- Covers the joints between a motor's power lead and its windings, and holds the lead. Joints are made in the open; the cap comes last.
- Datum: midway between two M2.5 threads, 16 mm apart, on the gasket's top face. The lead leaves forward.
- Lead: axis 5.4 mm up. Its moulded rubber has an arched neck, solid down to the gasket, 8.4 mm wide at the axis, 9 mm wide at the foot and 1.8 mm long, between an outer collar and an inner plate 13.8 × 9.6 × 2.5 mm.
- Under the cap, 7.3 mm to the rear: a 6 mm wire hole 5.2 mm left, and an earth lug 7.2 mm wide, 4.9 mm right, its screw 4.7 mm high. Three crimps, 2.4 × 7 mm, lie in the middle.
- Room: the housing ends 14.5 mm to the rear; its flat is 18.5 mm to each side.
- Pull on the lead: 100 N. 220 V, IP65. 20,000 a year.

The cap covers live joints, so it is moulded in PBT with 30 % glass, V0 grade: insulating, stiff and slow to burn.

It is 22 × 28 mm and 12.2 mm high, and reaches 13.5 mm to the rear, so its whole foot stays on the housing. Walls are 1.8 mm, matching the rubber neck, with 1° of draft.

The front wall has an arched notch open at the foot. The cap can therefore come down over a lead that is already connected. The notch is 8 mm wide at the lead's axis against the neck's 8.4 mm, and 8.6 mm at the foot against 9 mm, and squeezes it. The inner plate catches behind the wall, 2.9 mm on each side: 100 N over that area is about 2 MPa.

Two screw bosses, 7.6 mm wide, grow from the side walls and leave 8.4 mm between them for the crimps. The lug and the wire hole lie side by side behind them. The screw heads sink into slots 2.5 mm deep that open to the sides, because closed pockets would leave a skin under 0.5 mm thick.

CAD program (FreeCAD, mm):

```python
"""Power cap."""

import math

import FreeCAD as App
import Part
from FreeCAD import Vector

CLEAR = {2: 2.4, 2.5: 2.9, 3: 3.4, 4: 4.5, 5: 5.5, 6: 6.6, 8: 9}
HEAD = {2: 3.8, 2.5: 4.5, 3: 5.5, 4: 7, 5: 8.5, 6: 10, 8: 13}  # ISO 4762
DRAFT_IN = 3
DRAFT_DEEP = 1
CAP_W, CAP_FRONT, CAP_REAR, CAP_HIGH, CAP_WALL, CAP_SCREW_X, CAP_NOTCH, CAP_BOSS = 22, 14.5, 13.5, 12.2, 1.8, 8, 2.5, 7.6
CAP_CABLE_Z = 5.4
GROMMET_NECK = 8


def polar(r, angle):
    return r * math.cos(math.radians(angle)), r * math.sin(math.radians(angle))


def profile(arcs, z, inset=0):
    """A closed wire of arcs (x, y, radius, from angle, to angle) joined by lines; clockwise arcs are hollow."""
    edges = []
    points = []
    for x, y, r, start, end in arcs:
        r += -inset if end > start else inset
        ends = []
        for angle in (start, (start + end) / 2, end):
            dx, dy = polar(r, angle)
            ends.append(Vector(x + dx, y + dy, z))
        points.append(ends)
    for i, (first, middle, last) in enumerate(points):
        edges.append(Part.Arc(first, middle, last).toShape())
        edges.append(Part.LineSegment(last, points[(i + 1) % len(points)][0]).toShape())
    return Part.Wire(edges)


def drafted(arcs, start, end, draft, edge=0):
    """The profile's solid, narrowing from z = start to z = end, where its edges are rounded."""
    inset = slope(abs(end - start), draft)
    solid = Part.makeLoft([profile(arcs, start), profile(arcs, end, inset)], True, True)
    if edge:
        solid = solid.makeFillet(edge, [e for e in solid.Edges if abs(e.CenterOfMass.z - end) < 0.01])
    return solid


def slope(depth, draft):
    return depth * math.tan(math.radians(draft))


def side_slots(x, wide):
    """A round-ended slot from each of two screws outward."""
    r = wide / 2
    return [[(left + 8, 0, r, -90, 90), (left, 0, r, 90, 270)] for left in (-x - 8, x)]


def cap_outline(inset=0):
    r = 2 if not inset else 1.2
    x = CAP_W / 2 - inset - r
    front = CAP_FRONT - inset - r
    rear = -CAP_REAR + inset + r
    return [(x, front, r, 0, 90), (-x, front, r, 90, 180), (-x, rear, r, 180, 270), (x, rear, r, 270, 360)]


def cap_mouth():
    corners = cap_outline(CAP_WALL)
    r = 0.8
    x = CAP_W / 2 - CAP_WALL - r
    y = CAP_BOSS / 2 + r
    left = [(-x, y, r, 180, 270), (-CAP_SCREW_X, 0, CAP_BOSS / 2, 90, -90), (-x, -y, r, 90, 180)]
    right = [(x, -y, r, 0, 90), (CAP_SCREW_X, 0, CAP_BOSS / 2, 270, 90), (x, y, r, 270, 360)]
    return corners[:2] + left + corners[2:] + right


def cap_room():
    pins = [Part.makeCone(CLEAR[2.5] / 2 + 0.1, CLEAR[2.5] / 2 - 0.05, CAP_HIGH - CAP_NOTCH, Vector(x, 0, 0)) for x in (-CAP_SCREW_X, CAP_SCREW_X)]
    return [drafted(cap_mouth(), 0, CAP_HIGH - CAP_WALL, DRAFT_DEEP)] + pins


def arch(r, at_y):
    """A D on the cap's foot, round over the lead's axis; its sides have draft."""
    x, y = polar(r, DRAFT_IN)
    foot = x + slope(CAP_CABLE_Z + y, DRAFT_IN)
    right = Vector(x, at_y, CAP_CABLE_Z + y)
    left = Vector(-x, at_y, CAP_CABLE_Z + y)
    top = Part.Arc(right, Vector(0, at_y, CAP_CABLE_Z + r), left).toShape()
    sides = Part.makePolygon([left, Vector(-foot, at_y, 0), Vector(foot, at_y, 0), right])
    return Part.Face(Part.Wire([top] + sides.Edges))


PORT_Y = CAP_FRONT - CAP_WALL - 0.1  # the inner face of the cap's front wall


def cap_port():
    """The notch by which the cap comes down over the grommet's neck."""
    return arch(GROMMET_NECK / 2, PORT_Y - 1).extrude(Vector(0, CAP_WALL + 2, 0))


def make_power_cap():
    cap = drafted(cap_outline(), 0, CAP_HIGH, DRAFT_DEEP, 0.8)
    for slot in side_slots(CAP_SCREW_X, HEAD[2.5] + 0.7):
        cap = cap.cut(drafted(slot, CAP_HIGH, CAP_HIGH - CAP_NOTCH, DRAFT_DEEP))
    for room in cap_room():
        cap = cap.cut(room)
    return cap.cut(cap_port()).removeSplitter()


result = make_power_cap()
Part.show(result)
```
